Behind a dividing head's spindle, a notched index plate is partly covered by a thin mask that the operator changes for each division. This part holds the mask in place and closes the opening. Distances run forward from the frame's rear face, which lies flat on the machine table when the head stands upright.

- Index plate: turns with the spindle. Its raised hub is 76 mm across with a 45 mm bore, its face at 8.5 mm, and has three M4 threads on a 60 mm circle.
- Mask: 144 mm across, 3 mm thick, round the hub, from 8.5 to 11.5 mm.
- Frame: recess 152 mm in diameter, open at the rear.
- It must turn freely, and nothing may pass the rear face.
- A 38 mm bar passes through the middle.
- Keep coarse chips out; coolant is present.
- It comes off whenever a mask is changed.
- 600 a year.

This is a flat cover that turns with the spindle and has to stay inside the rear face. I cut it from mild steel plate by laser, then turn and grind it; it carries little load.

At 150 mm it leaves a 1 mm gap round the edge, small enough to stop coarse chips while the disc turns. It also overlaps the 144 mm mask, so the mask cannot slip off the hub.

The thickness is 8 mm. Seated on the hub at 8.5 mm, the disc ends 0.5 mm inside the rear face and leaves no deep hollow to collect chips.

Three M4 screws hold it, so a mask change means three screws and one disc. Their counterbores are 4.2 mm deep for heads 4 mm high, which keeps the heads below the surface and leaves 3.8 mm of steel under them. The 48 mm hole is wider than the plate's 45 mm bore, so it never catches the bar.

Once its screws are gone, a plain disc would leave nothing to pull it out by: it lies 0.5 mm inside the rear face with 1 mm round its edge, and the plate's smaller bore leaves no lip to hook behind the hole. So it has two M4 threads right through, on a 70 mm circle at 120° and 240°, where they meet solid hub outside the plate's dowel hole whichever of the three ways round the disc is put on; two of its own screws, 10 mm long, then push it 2 mm off the hub and serve as handles.

The part in FreeCAD (millimetres):

```python
"""Rear disc. Z runs forward from its own rear face, which lies 0.5 mm inside the frame's."""

from math import cos, radians, sin
import FreeCAD as App
import Part
from FreeCAD import Vector

DISC_D = 150
DISC_BORE = 48
DISC_T = 8
DISC_PCD = 60
DISC_SCREWS = (60, 180, 300)
DISC_M, DISC_HEAD, DISC_SUNK = 4, 7.5, 4.2
JACK_PCD, JACKS = 70, (120, 240)  # M4 threads; two of the disc's own screws push it off the hub
CLEAR = {4: 4.5, 5: 5.5, 10: 11}  # ISO 273


def polar(r, angle):
    return r * cos(radians(angle)), r * sin(radians(angle))


def around(d, angles, z=0):
    return [Vector(*polar(d / 2, a), z) for a in angles]


def section(*corners):
    """The half section of a turned piece, from corners (diameter, z)."""
    points = [Vector(d / 2, 0, z) for d, z in corners]
    return Part.Face(Part.makePolygon(points + points[:1]))


def ring(outer, inner, length, edge=0.5):
    return section(
        (inner + 2 * edge, 0),
        (outer - 2 * edge, 0),
        (outer, edge),
        (outer, length - edge),
        (outer - 2 * edge, length),
        (inner + 2 * edge, length),
        (inner, length - edge),
        (inner, edge),
    )


disc = ring(DISC_D, DISC_BORE, DISC_T).revolve(Vector(0, 0, 0), Vector(0, 0, 1), 360)
for place in around(DISC_PCD, DISC_SCREWS):
    disc = disc.cut(Part.makeCylinder(CLEAR[DISC_M] / 2, DISC_T + 2, place - Vector(0, 0, 1)))
    disc = disc.cut(Part.makeCylinder(DISC_HEAD / 2, DISC_SUNK + 1, place - Vector(0, 0, 1)))
for place in around(JACK_PCD, JACKS):  # tapped right through; drawn at the thread's outer diameter
    disc = disc.cut(Part.makeCylinder(DISC_M / 2, DISC_T + 2, place - Vector(0, 0, 1)))

result = disc
Part.show(result)
```
